A chocolate chute hangs on a cabinet wall by two M5 thumb screws and comes off every evening for washing. This part is the thread that each screw enters.
- The wall is 2 mm stainless sheet with two 10 mm holes, 26 mm apart.
- The chute's mounting plate lies flat on the wall's front, across both holes.
- The screws reach 7 mm past the wall's front face.
- Load: chocolate that has set can drag the chute sideways with 60 N, 42 mm out from the wall. Over the 26 mm between the screws, that is about 100 N of pull on one of them.
- With the chute off, the wall is hosed down. Live electrics lie behind it, and neither water nor a finger may get through.
- Nobody can hold a nut from behind.
- Two per machine, 80 a year.

With the chute off, an ordinary nut would leave a hole into a live cabinet. So the thread is blind: a plug turned from stainless 304 bar, closed at its inner end and welded into the wall all round. It can't turn or fall off when the screw is undone.

A spigot 10 mm in diameter and 2 mm long fills the wall's hole and is ground flush, so the chute's plate lies flat. Behind it the body grows to 14 mm, which gives a shoulder against the sheet and leaves 12 mm between the two plugs.

The M5 hole is 13 mm deep. The screw uses 7 mm, and the rest is room for the tap to run out, with 5 mm of solid metal beyond. The load is small: 100 N on the 14.2 mm² of an M5 screw is 7 MPa.

CAD program (FreeCAD, mm):

```python
"""Chute nut."""

import FreeCAD as App
import Part
from FreeCAD import Vector

SHEET = 2
BLIND_NUT = (14, 10, 18)
BLIND_NUT_DEPTH = 13


def rod(d, start, end):
    return Part.makeCylinder(d / 2, end - start, Vector(0, 0, start))


sizes = BLIND_NUT
hole = 5
depth = BLIND_NUT_DEPTH

body, spigot, length = sizes
socket = rod(body, -length, -SHEET).fuse(rod(spigot, -SHEET, 0))
socket = socket.cut(rod(hole, -depth, 0)).removeSplitter()

result = socket
Part.show(result)
```
